When a robot overruns, its telescopic drive shaft reaches the end of its stroke, and metal must not strike metal. Four pads do this, one on each collar and one on each end yoke of the shaft; at full length two pads meet each other, at the shortest a collar meets the yoke's pad. Each sits on a face about 50 mm across, and up to four 14 mm rods pass through it on a 28 mm circle, a quarter turn apart. Two of them slide past with every pick and must not drag. The three drives, stalled there, press with up to 2.4 kN, and each of the three arms brings another 14 J if it arrives at full speed. Above 8 mm of thickness a pad would take stroke that the robot needs. Oil mist and dust settle on it. We use 400 a year.

A pad here needs no more shape than a flat disc, so it is laser cut from NBR sheet, which stands oil and needs no mould. It is glued to its face.

The disc is 50 mm across, to use all of the face behind it. Its four holes are 14.6 mm, which leaves 0.3 mm round each rod, so the sliding pair doesn't rub. Having four holes everywhere makes one shape fit both collar and yoke.

What remains is 1,963 − 4 × 167 = 1,295 mm² of rubber, and 2.4 kN presses on it with 1.9 MPa. At 5 mm it keeps 3 mm clear of the thickness limit.

The 2.4 kN squeezes a pad by 1 to 2 mm, which takes up only 1 to 2 J, while three arms at full speed bring 3 × 14 = 42 J. So the pads soften a slow overrun, but a fast one can tear them, let metal strike metal and overload the shaft: there the need is missed. A thicker pad doesn't mend it. At the shaft's shortest, one pad of 8 mm, squeezed by half, would stop 42 J with 42 / 0.004 = 10,500 N on average, over four times the push of the stalled drives. Instead, a safety monitor apart from the robot's controller must work out the shaft's length from the arms' angles, and brake the drives in time to stop short of either end. After a fast one, pads, rods and screws must be looked over before the robot runs again.

CAD program (CadQuery, mm):

```python
"""Cushion. On each collar and yoke: the telescope ends on rubber both ways."""

import cadquery as cq

YOKE_D = 50
SLIDE_R = 14
CUSHION_T, CUSHION_HOLE = 5, 14.6

result = (
    cq.Workplane("XY")
    .circle(YOKE_D / 2)
    .extrude(CUSHION_T)
    .faces(">Z")
    .workplane()
    .polarArray(SLIDE_R, 0, 360, 4)
    .hole(CUSHION_HOLE)
)
```
